Lining for a thruster bay in the starboard side of a swimming robot. It must turn the propeller's jet, which blows fore or aft, out through windows in the side plate.

Datum: x aft from the bay's middle, y from the centreline, z from the floor.

- Thruster: axis along x at y 191, z 129; 35 N of thrust. Duct of 50 mm radius from x 20 to 65. The motor ends at x -137; ahead of it a plug and an oil fitting lie at z 98 to 160.
- Pressure housing inboard: its flange reaches y 130.
- Side plate: inner face at y 244. A bar along it has its underside at z 58, top at z 70, and M4 threads at y 238, x ±40 and ±110.
- Lugs on the side plate begin at z 178.
- A brush motor lies below, from x 128 aft, with its top at z 65.
- Fuel or water. 12 a year.

One folded sheet gives floor, inner wall and both deflectors: 3 mm 5052-H32, laser-cut and bent three times at a 3 mm inside radius.

The wall stands at y 133 to 136, which leaves 3 mm to the housing's flange and 5 mm to the duct. Its ends turn outward as wings. The aft wing is bent 41°, so cos 41° = 75% of the thrust remains when the jet blows aft. The fore wing turns 56° and leaves about 56% the other way; going ahead matters more.

The wings' lower edge is at z 71, just over the bar on the side plate. Their top, at z 176, passes under the lugs. A notch in the fore wing, open at the top and down to z 92, lets the motor's plug and oil fitting through.

The floor lies against the bar's underside on four M4 screws put in from below. It stops at x 120, 8 mm short of the brush motor.

CAD program (build123d, mm):

```python
"""Starboard tray."""

from math import acos, cos, radians, sin, tan
from build123d import *

ARCH_R = 250
PLATE = 6
INNER_Y = ARCH_R - PLATE
KEEL_Z = 55
SIDES = (-1, 1)
Z = Vector(0, 0, 1)
CLEAR = {3: 3.4, 4: 4.5, 5: 5.5, 6: 6.6, 8: 9, 10: 11, 12: 13}
CHINE = 12
TRAY_T, TRAY_Y, TRAY_FOOT, TRAY_TOP, TRAY_SCREW_X = 3, 133, 71, 176, (-110, -40, 40, 110)
TRAY_WINGS, TRAY_NOTCH = [(-124, 56, 113), (70, 41, 143)], (48, 84, 92)  # wings: root, angle, length
TRAY_ENDS = {-1: [(200, 150), (200, INNER_Y - 0.5)], 1: [(120, 183), (120, INNER_Y - 0.5)]}  # to starboard the floor stops short of the brush motor


class Outline(BaseSketchObject):
    """A closed polygon whose corners are rounded by r, or by their own third number."""

    def __init__(self, corners, r=0, mode=Mode.ADD):
        if sum(a[0] * b[1] - a[1] * b[0] for a, b in zip(corners, [*corners[1:], corners[0]])) < 0:
            corners = corners[::-1]
        points, ends, edges = [Vector(*c[:2]) for c in corners], [], []
        for k, p in enumerate(points):
            radius = corners[k][2] if len(corners[k]) > 2 else r
            a, b = (points[k - 1] - p).normalized(), (points[(k + 1) % len(points)] - p).normalized()
            half = acos(max(-1, min(1, a.dot(b)))) / 2
            back = radius / tan(half)
            middle = p + (a + b).normalized() * (radius / sin(half) - radius) if radius else None
            ends.append((p + a * back, middle, p + b * back))
        for (start, middle, end), following in zip(ends, [*ends[1:], ends[0]]):
            if middle:
                edges.append(Edge.make_three_point_arc(start, middle, end))
            if (end - following[0]).length > 1e-6:
                edges.append(Edge.make_line(end, following[0]))
        super().__init__(Face(Wire(edges)), 0, None, mode)


def box(x0, x1, y0, y1):
    return [(x0, y0), (x1, y0), (x1, y1), (x0, y1)]


def polar(r, angle, z=0):
    return Vector(r * cos(radians(angle)), r * sin(radians(angle)), z)


def holes(d, points):
    """Holes in the open sketch."""
    with Locations(*points):
        Circle(d / 2, mode=Mode.SUBTRACT)


def tray_floor(side):
    (fore, _, _), (aft, _, _) = TRAY_WINGS
    return [(fore, TRAY_Y + 2 * TRAY_T), (aft, TRAY_Y + 2 * TRAY_T), *TRAY_ENDS[side], (fore - 70, INNER_Y - 0.5)]


def tray_wing(root, length):
    start, end, low = TRAY_NOTCH
    notch = [(end, TRAY_TOP), (end, low, 8), (start, low, 8), (start, TRAY_TOP)] if root < 0 else []
    return [(0, TRAY_FOOT), (length, TRAY_FOOT, 3), (length, TRAY_TOP, 3), *notch, (0, TRAY_TOP)]


side = 1

t, y, z = TRAY_T, TRAY_Y + 2 * TRAY_T, KEEL_Z
with BuildPart() as part:
    with BuildSketch(Plane.YZ.offset(TRAY_WINGS[0][0])):
        Outline([(y, z), (TRAY_Y, z, 2 * t), (TRAY_Y, TRAY_TOP), (TRAY_Y + t, TRAY_TOP), (TRAY_Y + t, z + t, t), (y, z + t)])
    extrude(amount=TRAY_WINGS[1][0] - TRAY_WINGS[0][0])
    with BuildSketch(Plane.XY.offset(z)):
        Outline(tray_floor(side))
        holes(CLEAR[4], [(x, INNER_Y - CHINE / 2) for x in TRAY_SCREW_X])
    extrude(amount=t)
    for s, (root, angle, length) in zip(SIDES, TRAY_WINGS):
        along, back = polar(1, 90 - s * (90 - angle)), polar(1, s * angle - 90)
        with BuildSketch(Plane.YZ.offset(root)):
            Outline(box(TRAY_Y, TRAY_Y + t, TRAY_FOOT, TRAY_TOP))
        revolve(axis=Axis((root, y, 0), Z * s), revolution_arc=angle)
        with BuildSketch(Plane(origin=Vector(root, y, 0) + back * t, x_dir=along, z_dir=along.cross(Z))):
            Outline(tray_wing(root, length))
        extrude(amount=t, dir=back)

result = part.part
```
